Bottom plate of a lifting drone's hub; its twin lies 90 mm above. Outdoors; 24 a year. Millimetres from the centre, +y rearward:
- Sockets: axes every 45° from 22.5°; M8 at radii 757 and 930, ±35 aside; 8 mm dowels at 930, ±20. Each brings 1.92 kN m.
- Pillars, M8: (±415,±290), (±415,±390).
- 4 mm rivets: skirts 742 out on each flat, at ±42, ±126, ±210; beams x ±192, y ±60, ±125, ±255, ±325, ±560, ±640, ±715; bulkheads y 221 and −581, x ±60, ±130.
- Air ducts: 220×420 at (±545,0), M5 at (±405,±170), (±685,±170).
- Wells: 106 at (0,286), (±285,245); 136 at (±285,0).
- Hatches: 276×164 at (0,±122), 200×130 at (0,−400), (0,440); M5 12 outside each corner in x, 12 inside in y.
- Hook, M8: (±192,±14), (±45,0).
- Radar, M4: (0,−510), (0,−550).
- Cables: 25 at (0,−290), (95,−530); 14 at (±545,−226).
- Vents, M12: (−600,390), (600,−390).

Eight arms try to bend this hub, and the two plates resist as a pair. With 3 mm plates, each socket puts 1.92 kN m / 93 mm = 21 kN into the deck. I use 7075-T6, laser-cut and anodised.

The outline is an octagon, 1,530 mm across flats, with a tongue along each arm out to radius 950, because the outer screws lie beyond the octagon's corners. At those screws the tongue is 115 mm wide. Less its four holes, it has about 245 mm², so the pull makes 84 MPa.

Screws have 8.5 mm clearance holes and can't share that force evenly. The dowels take it, so their holes are drilled and reamed to 7.98 mm together with the sockets. M5 points get 6.4 mm holes for clinch nuts, so that no M5 nut has to be held inside. The nuts must be the hardened kind, since ordinary ones are too soft to seat in 7075-T6.

Further windows save weight. They lie clear of the load beams and the tongues.

The model, in CadQuery:

```python
"""Lower deck."""

import math
import cadquery as cq

ARMS = 8
ARM_ANGLES = [360 / ARMS * (k + 0.5) for k in range(ARMS)]
CLEAR = {3: 3.4, 4: 4.5, 5: 5.5, 6: 6.6, 8: 9}
RIVET_HOLE = 4.2
CLINCH_HOLE = 6.4
GROMMET_HOLE = 25
SMALL_GROMMET_HOLE = 14
PIN_FIT = 0.02  # the dowels of the sockets sit in holes reamed so much under size
HUB = 765  # half across the flats
DECK_T = 3
TONGUE_R, TONGUE_TIP, TONGUE_ROOT = 950, 52, 95
SKIRT_AT = 755
SKIRT_RIVET_IN = 13
SKIRT_RIVETS = (-210, -126, -42, 42, 126, 210)
BEAM_X = 170
BEAM_LINE = BEAM_X + 22  # rivets and bolts in their flanges
BEAM_RIVETS = (60, 125, 255, 325, 560, 640, 715)  # each side of the middle
HATCH_SCREW = 12
FUSE_WAY, FUSE_WAY_Y, UNIT_WAY = (276, 164), 122, (200, 130)
PILLAR_SPAN = 100
BULKHEAD_Y = (208, -568)
BULKHEAD_RIVETS = (-130, -60, 60, 130)
SHEAR_PIN_D = 8
SHEAR_PIN_V = 20
SOCKET_SCREW_R, SOCKET_SCREW_V = (757, 930), 35
LEG_Y = 340
HIP_X = 415
WELL_D = 106
AIR_WELL_D = 136
WELL_X, WELL_Y, EXHAUST_WELL = 285, 245, (0, 286)
BAY_MID = 545
DUCT_SCREWS = [(140, 170)]
AIR_WAY = (220, 420)
BOARD_Y = -400
CONVERTER_AT = (45, 440)
HOOK_SCREW_X = 45
HOOK_BOLT_Y = 14
RADAR_Y = -530
BELLY_WAYS = [(0, -290), (95, -530)]
FAN_WAY = (BAY_MID, -226)
VENT_OUTLET = (-600, 390)
VENT_THREAD = 12
UNIT_SCREW = 20  # the radar's two M4 lie this far each side of its middle


def sin(a):
    return math.sin(math.radians(a))


def cos(a):
    return math.cos(math.radians(a))


def tan(a):
    return math.tan(math.radians(a))


def turn(x, y, a):
    return x * cos(a) - y * sin(a), x * sin(a) + y * cos(a)


def four(x, y):
    return [(x, y), (-x, y), (-x, -y), (x, -y)]


def window(x, y, w, h, r=25):
    return cq.Workplane(origin=(x, y, 0)).rect(w, h).extrude(DECK_T).edges("|Z").fillet(r)


def sized(spots, d):
    return [(x, y, d) for x, y in spots]


SIDES = (1, -1)
FACETS = [360 * k / ARMS for k in range(ARMS)]
SIDE_ARMS = [a for a in ARM_ANGLES if abs(cos(a)) > 0.5]
NOSE_ARMS = [a for a in ARM_ANGLES if a not in SIDE_ARMS]
PAD_SCREWS = [(r, v) for r in SOCKET_SCREW_R for v in (-SOCKET_SCREW_V, SOCKET_SCREW_V)]


def quartered(spots):
    return [p for spot in spots for p in four(*spot)]


def paired(spots):
    return [(s * x, s * y) for s in SIDES for x, y in spots]


POST_SCREW_AT = quartered([turn(*p, SIDE_ARMS[0]) for p in PAD_SCREWS])
NOSE_SCREW_AT = quartered([turn(*p, NOSE_ARMS[0]) for p in PAD_SCREWS])
PILLAR_AT = quartered([(HIP_X, LEG_Y + s * PILLAR_SPAN / 2) for s in SIDES])
SHEAR_PIN_AT = [turn(SOCKET_SCREW_R[1], s * SHEAR_PIN_V, a) for a in ARM_ANGLES for s in SIDES]
BULKHEAD_RIVET_AT = [(x, y + math.copysign(SKIRT_RIVET_IN, y)) for y in BULKHEAD_Y for x in BULKHEAD_RIVETS]
DUCT_SCREW_AT = quartered([(BAY_MID + s * x, y) for x, y in DUCT_SCREWS for s in SIDES])
HOOK_BOLT_AT = four(BEAM_LINE, HOOK_BOLT_Y)
HOOK_SCREW_AT = paired([(HOOK_SCREW_X, 0)])
WELLS = [EXHAUST_WELL] + [(s * WELL_X, WELL_Y) for s in SIDES]
AIR_WELLS = [(s * WELL_X, 0) for s in SIDES]
WELL_HOLES = sized(WELLS, WELL_D + 1) + sized(AIR_WELLS, AIR_WELL_D + 1)


def under(spots):
    return [(x, y + s * UNIT_SCREW) for x, y in spots for s in SIDES]


def deck_outline():
    root = HUB / cos(180 / ARMS) - TONGUE_ROOT * tan(180 / ARMS)
    return [turn(u, v, a) for a in ARM_ANGLES for u, v in
            ((root, -TONGUE_ROOT), (TONGUE_R, -TONGUE_TIP), (TONGUE_R, TONGUE_TIP), (root, TONGUE_ROOT))]


SKIRT_RIVET_AT = [turn(SKIRT_AT - SKIRT_RIVET_IN, t, a) for a in FACETS for t in SKIRT_RIVETS]
BEAM_RIVET_AT = quartered([(BEAM_LINE, y) for y in BEAM_RIVETS])
HATCHES = [(FUSE_WAY, s * FUSE_WAY_Y) for s in SIDES] + [(UNIT_WAY, BOARD_Y), (UNIT_WAY, CONVERTER_AT[1])]


def hatch_holes(way):
    return four(way[0] / 2 + HATCH_SCREW, way[1] / 2 - HATCH_SCREW)


HATCH_SCREW_AT = [(x, middle + y) for way, middle in HATCHES for x, y in hatch_holes(way)]
FAN_WAYS = [(s * FAN_WAY[0], FAN_WAY[1]) for s in SIDES]
AIR_WINDOWS = [window(s * BAY_MID, 0, *AIR_WAY) for s in SIDES]
CORNER_WINDOWS = [
    cq.Workplane()
    .polyline([(sx * 400, sy * 440), (sx * 560, sy * 410), (sx * 400, sy * 580)])
    .close()
    .extrude(DECK_T)
    .edges("|Z")
    .fillet(20)
    for sx, sy in four(1, 1)
]
LOWER_WINDOWS = (
    AIR_WINDOWS
    + [window(0, y, *way, 12) for way, y in HATCHES]
    + [window(s * 300, -190, 125, 180) for s in SIDES]
    + [window(x, y, 100, 200) for x, y in four(295, 440)]
    + [window(0, s * 655, 260, 70) for s in SIDES]
    + CORNER_WINDOWS
)
DECK_HOLES = (
    sized(POST_SCREW_AT + NOSE_SCREW_AT + PILLAR_AT, 8.5)
    + sized(SKIRT_RIVET_AT + BEAM_RIVET_AT + BULKHEAD_RIVET_AT, RIVET_HOLE)
    + WELL_HOLES
    + sized(SHEAR_PIN_AT, SHEAR_PIN_D - PIN_FIT)  # reamed with the sockets
)
LOWER_HOLES = (
    DECK_HOLES
    + sized(DUCT_SCREW_AT + HATCH_SCREW_AT, CLINCH_HOLE)
    + sized(HOOK_BOLT_AT + HOOK_SCREW_AT, CLEAR[8])
    + sized(under([(0, RADAR_Y)]), CLEAR[4])
    + sized(BELLY_WAYS, GROMMET_HOLE)
    + sized(FAN_WAYS, SMALL_GROMMET_HOLE)
    + sized(paired([VENT_OUTLET]), VENT_THREAD + 0.4)
)

# the roots of the tongues, then their tips
deck = (
    cq.Workplane()
    .polyline(deck_outline())
    .close()
    .extrude(DECK_T)
    .edges("|Z")
    .filter(lambda e: e.Center().Length < 900)
    .fillet(60)
    .edges("|Z")
    .filter(lambda e: e.Center().Length > 900)
    .fillet(12)
)

for opening in LOWER_WINDOWS:
    deck = deck.cut(opening)

for d in sorted({h[2] for h in LOWER_HOLES}):
    spots = [h[:2] for h in LOWER_HOLES if h[2] == d]
    deck = deck.cut(cq.Workplane().pushPoints(spots).circle(d / 2).extrude(DECK_T))

result = deck
```
